We need 1,500 brackets a year to hold a NEMA 17 motor, whose shaft is a lead screw, on the base of a linear slide. Use the foot, the centreline and the inner face as datums.

The axis is 27 above the foot; the motor's face is 15 behind the inner face. The motor is 42 square, with a 21.96 pilot 2 high and M3 threads 4.5 deep on a 31 square. A rail 15 × 10 enters the foot for 14.5; its flank 7.5 off centre, away from the sensor, is the datum. Two M4 screws rise 6.2 at ±15, 7.5 behind the inner face.

A home sensor sits on one side, at axis height and 21 off centre. Its fork is 13.4 wide, 8 deep and 6 long, and starts 0.5 in front of the inner face. Its M3 screws are 8 apart, 8.7 behind that face.

Thrust reaches 150 N. The carriage stops against the inner face with three M2.5 screw heads, 2.5 high and 11.1 from the axis; no screw may stand proud of that face. The motor sheds 7.7 W here.

Aluminium carries the motor's heat into the base, and milling lets the pilot bore, foot and rail notch be finished in one set-up. The bracket is a 6061 block, 42 wide, 48 high and 15 thick.

A 22 H7 bore centres the motor and passes the screw. The M3 heads sit 3 mm deep in the inner face, leaving it clear as a stop; M3 × 16 screws then enter the motor by 4 mm. The 15.1 mm notch bears on the rail's datum flank and has relieved corners.

The sensor's fork sinks into a side pocket 14.4 wide, 8.5 deep and 5.8 long. This leaves only 1.2 to 1.5 mm to the pilot bore, on the carriage side, where the motor's pilot does not reach.

Thrust tips the bracket about its foot: 150 × 27 / 7.5 / 2 = 270 N on each M4 screw, which is light for 6.2 mm of engaged thread.

CAD program (FreeCAD, mm):

```python
"""Motor bracket.

The origin is on the screw's axis, in the inner face: x runs up (the foot is at x = -27), y toward the sensor, z toward the motor.
"""

import FreeCAD as App
import Part
from FreeCAD import Vector
from math import radians, tan

CLEAR = {2: 2.2, 2.5: 2.9, 3: 3.4, 4: 4.5}
PITCH = {2: 0.4, 2.5: 0.45, 3: 0.5, 4: 0.7}
HEAD_BORE = {2.5: 5, 3: 6, 4: 8}
DRILL_POINT = 140
EDGE = 0.3                                  # broken edges and lead-ins
WIDTH = 42
BASE_T = 8
FOOT_SPAN = 30
FOOT_TAP, FOOT_DRILL = 7.3, 8.4
AXIS_H = 35                                 # screw axis above the underside of the base, which is BASE_T thick
RISE = AXIS_H - BASE_T
RAIL_W = 15
RAIL_PLAY = 0.1
NOTCH_H, NOTCH_RELIEF, NOTCH_LEAD = 10.1, 3, 0.6    # the rail is the key that lines up the bracket
NOTCH_W = RAIL_W + RAIL_PLAY
NOTCH_SHIFT = RAIL_PLAY / 2                         # all the play lies at the flank toward the sensor
BRACKET_T, BRACKET_R, BRACKET_SINK = 15, 2, 3
POCKET_W, POCKET_FLOOR, POCKET_DEPTH, POCKET_R = 14.4, 12.5, 5.8, 2
NEMA_SQUARE = 31
PILOT_D = 22
SHORT_TAP, SHORT_DRILL = 5, 5.8
SENSOR_PROUD = 0.5
SENSOR_HOLE_X = 9.2
SENSOR_SCREW_SPAN = 8
MID = WIDTH / 2
SENSOR_SCREW_X = SENSOR_HOLE_X - SENSOR_PROUD


def pair(span, middle=0):
    return [middle - span / 2, middle + span / 2]


def grid(along, across):
    return [(u, v) for u in pair(along) for v in pair(across)]


NOTCH_FLANKS = pair(NOTCH_W, NOTCH_SHIFT)
NOTCH_CORNERS = [(NOTCH_H - RISE, y) for y in NOTCH_FLANKS]
NEMA_HOLES = grid(NEMA_SQUARE, NEMA_SQUARE)


def turned(profile):
    """A solid of revolution about z through (radius, z) corners."""
    points = [Vector(r, 0, z) for r, z in profile]
    face = Part.Face(Part.makePolygon(points + points[:1]))
    return face.revolve(Vector(0, 0, 0), Vector(0, 0, 1), 360)


def tapped(d, thread, drilled):
    """A blind tapped hole down from z = 0, with its countersink and drill point."""
    core = (d - PITCH[d]) / 2
    point = core / tan(radians(DRILL_POINT / 2))
    return turned([(0, 0), (0, -drilled - point), (core, -drilled), (core, -thread), (d / 2, -thread),
                   (d / 2, -EDGE), (d / 2 + EDGE, 0)])


def facing(origin, normal):
    return App.Placement(Vector(*origin), App.Rotation(Vector(0, 0, 1), Vector(*normal)))


def foot_cuts(thickness):
    """The rail notch and two M4 holes in the bracket's foot, which faces -x."""
    notch = Part.makeBox(2 * NOTCH_H, NOTCH_W, thickness, Vector(-RISE - NOTCH_H, NOTCH_FLANKS[0], 0))
    cuts = []
    for y in NOTCH_FLANKS:
        lead = Part.makePolygon([
            Vector(-RISE + NOTCH_LEAD, y, 0), Vector(-RISE, y + NOTCH_LEAD, 0),
            Vector(-RISE - NOTCH_LEAD, y, 0), Vector(-RISE, y - NOTCH_LEAD, 0),
            Vector(-RISE + NOTCH_LEAD, y, 0)])
        cuts.append(Part.Face(lead).extrude(Vector(0, 0, thickness)))
    for x, y in NOTCH_CORNERS:
        cuts.append(Part.makeCylinder(NOTCH_RELIEF / 2, thickness, Vector(x, y, 0)))
    hole = tapped(4, FOOT_TAP, FOOT_DRILL)
    for y in pair(FOOT_SPAN):
        cuts.append(hole.transformed(facing((-RISE, y, thickness / 2), (-1, 0, 0)).toMatrix()))
    return notch.multiFuse(cuts).removeSplitter()


bore = PILOT_D / 2
bracket = Part.makeBox(RISE + MID, WIDTH, BRACKET_T, Vector(-RISE, -MID, 0))
bracket = bracket.makeFillet(BRACKET_R, [e for e in bracket.Edges
                                         if e.BoundBox.ZLength > EDGE and e.CenterOfMass.x > 0])
bracket = bracket.makeChamfer(EDGE, [e for e in bracket.Edges if e.BoundBox.ZLength < EDGE])
bracket = bracket.cut(turned([(0, 0), (bore + EDGE, 0), (bore, EDGE), (bore, BRACKET_T - EDGE),
                              (bore + EDGE, BRACKET_T), (0, BRACKET_T)]))
for x, y in NEMA_HOLES:
    bracket = bracket.cut(Part.makeCylinder(CLEAR[3] / 2, BRACKET_T, Vector(x, y, 0)))
    bracket = bracket.cut(Part.makeCylinder(HEAD_BORE[3] / 2, BRACKET_SINK, Vector(x, y, 0)))
bracket = bracket.cut(foot_cuts(BRACKET_T))

# pocket for the sensor's fork
pocket = Part.makeBox(POCKET_W, 2 * (MID - POCKET_FLOOR), POCKET_DEPTH, Vector(-POCKET_W / 2, POCKET_FLOOR, 0))
pocket = pocket.makeFillet(POCKET_R, [e for e in pocket.Edges if e.BoundBox.ZLength > EDGE])
bracket = bracket.cut(pocket)

hole = tapped(3, SHORT_TAP, SHORT_DRILL)
for x in pair(SENSOR_SCREW_SPAN):
    bracket = bracket.cut(hole.transformed(facing((x, MID, SENSOR_SCREW_X), (0, 1, 0)).toMatrix()))

result = bracket.removeSplitter()
Part.show(result)
```
